On each side of a rover a suspension arm turns ±20° on two 12 x 28 x 8 mm ball bearings; this part houses them and gears the arm to its opposite number, 20 a year. From the arm's inner face, the arm has a 32 mm socket 21 mm deep, M3 threads at 20.5 mm radius at 222, 246, 294 and 318° and a 7 mm cable way at 125° (angles from forward toward up on the right arm; the left arm is its mirror image), while inboard a cover with a 51 mm hole lies at 0.8 to 2 mm, an 18-tooth pinion at 36 mm centres or a 14-tooth idler at 34 mm, both module 1, runs from 2.5 to at least 7.5 mm, and the shoulder's wall stands at 9 mm. It carries 172 N acting 87 mm outboard and 26 N m at the teeth, in dust, and holds a 5 mm stop pin at 270° on the same radius.

I make the bearing housing and the gear one piece, so the teeth run true to the pivot. Centres of 36 mm with 18 teeth ask for 54 teeth of module 1; the face is 6 mm wide.

A 31.9 mm sleeve reaches into the arm's socket and puts the bearings' middles 20.5 mm apart. The wheel load then acts 80 mm from their middle and puts about 590 N on the inner one and 760 N on the outer; bearings side by side would see far more. A 1 mm lip stops the inner bearing. A 50 mm neck passes through the cover and seats on the arm.

The screw heads sink 3.2 mm, because the shoulder is only 0.5 mm away. Two cable holes, at 125° and 55°, let one part serve both sides.

The stalled-wheel load on the narrow teeth calls for 16MnCr5, turned, hobbed and case-hardened. The bearings' bore and the stop pin's hole are ground after hardening, which distorts the 2 mm sleeve wall by more than the bearings' 0.01 mm interference.

CAD program (build123d, mm):

```python
"""Rocker gear. The cartridge of a rocker's two bearings, and its wheel of the differential.
z = 0 is its inboard face, 8.5 inboard of the arm's inner face, and +z points outboard; on the right arm +x is forward and +y up."""

import math
from build123d import *

LEAD_IN = 0.5  # chamfer on seats, spigots and shaft ends
PRESS = 0.01
CLEAR = {1.6: 1.8, 2: 2.2, 2.5: 2.9, 3: 3.4, 4: 4.5, 5: 5.5}
ROCKER_BEARING = (12, 28, 8)  # 6001
ARM_Y = 243
CHANNEL_W = 7
DIFF_MODULE = 1
ROCKER_TEETH = 54
DIFF_FACE = 6
GEAR_Y, GEAR_NECK_D, SLEEVE_D, SLEEVE_END, GEAR_LIP = 234.5, 50, 32, 21, 1
GEAR_CIRCLE_R, GEAR_SCREW_ANGLES, CABLE_ANGLE = 20.5, (222, 246, 294, 318), 125
STOP_PIN_D = 5
DOWN = (Align.CENTER, Align.CENTER, Align.MAX)
FLIP = Rot(180, 0, 0)


def polar(r, angle, centre=(0, 0)):
    return (centre[0] + r * math.cos(math.radians(angle)), centre[1] + r * math.sin(math.radians(angle)))


def heading(a, b):
    return math.degrees(math.atan2(b[1] - a[1], b[0] - a[0]))


def toward(a, b, distance, aside=0):
    """The point that lies so far from a on the way to b, and so far to the left of that way."""
    return polar(aside, heading(a, b) + 90, polar(distance, heading(a, b), a))


def section(*corners):
    """Half the section of a round piece, from corners (diameter, z) or (diameter, z, chamfer)."""
    points = [(c[0] / 2, c[1]) for c in corners]
    outline = []
    for k, (corner, point) in enumerate(zip(corners, points)):
        if len(corner) == 2:
            outline.append(point)
        else:
            outline += [toward(point, points[k - 1], corner[2]), toward(point, points[(k + 1) % len(points)], corner[2])]
    with BuildSketch(Plane.XZ) as half:
        Polygon(*outline, align=None)
    return half.sketch


def teeth(module, count):
    """An involute spur gear of 20 degrees, with a tooth on +x and a backlash of 0.06 module."""
    pitch = module * count / 2
    base, tip, root = pitch * math.cos(math.radians(20)), pitch + module, pitch - 1.25 * module
    unroll = lambda r: math.tan(a := math.acos(min(base / r, 1))) - a
    half = lambda r: math.degrees((math.pi / 2 - 0.06) / count + unroll(pitch) - unroll(r))
    radii = (max(base, root), pitch, tip)
    edges = []
    for middle in (360 * k / count for k in range(count)):
        rise, fall = ([polar(r, middle + hand * half(r)) for r in radii] for hand in (-1, 1))
        feet = [polar(root, middle + a) for a in (-half(root), half(root), 360 / count - half(root))]
        edges += [Edge.make_three_point_arc(*rise), Edge.make_line(rise[2], fall[2]), Edge.make_three_point_arc(*fall[::-1]), Edge.make_line(*feet[1:])]
        if base > root:
            edges += [Edge.make_line(feet[0], rise[0]), Edge.make_line(fall[0], feet[1])]
    return Face(Wire(edges))


def seat(d, depth):
    """At each location, a bore with a lead-in."""
    revolve_at(section((0, 0), (d + 2 * LEAD_IN, 0), (d, -LEAD_IN), (d, -depth), (0, -depth)))


def hole(d, depth):
    Cylinder(d / 2, depth, align=DOWN, mode=Mode.SUBTRACT)


def revolve_at(half):
    add(Solid.revolve(half.face(), 360, Axis.Z), mode=Mode.SUBTRACT)


def from_above(points, z):
    return Locations(*[Pos(x, y, z) for x, y in points])


def from_below(points, z=0):
    return Locations(*[Pos(x, y, z) * FLIP for x, y in points])


def both_ends(point):
    return [(-point[0], point[1]), point]


neck, d = ARM_Y - GEAR_Y, SLEEVE_D - 0.1
end = neck + SLEEVE_END - 0.1
with BuildPart() as gear:
    extrude(teeth(DIFF_MODULE, ROCKER_TEETH), DIFF_FACE)
    revolve(section((0, DIFF_FACE), (GEAR_NECK_D, DIFF_FACE), (GEAR_NECK_D, neck), (d, neck), (d, end, LEAD_IN), (0, end)))
    with from_above([(0, 0)], end):
        seat(ROCKER_BEARING[1] - PRESS, end - GEAR_LIP)
        hole(ROCKER_BEARING[1] - 3, end)
    with from_below([polar(GEAR_CIRCLE_R, a) for a in GEAR_SCREW_ANGLES]):
        hole(6, 3.2)
        hole(CLEAR[3], neck)
    with from_below(both_ends(polar(GEAR_CIRCLE_R, CABLE_ANGLE))):
        hole(CHANNEL_W, neck)
    with from_below([(0, -GEAR_CIRCLE_R)]):
        hole(STOP_PIN_D - 0.02, neck)

result = gear.part
```
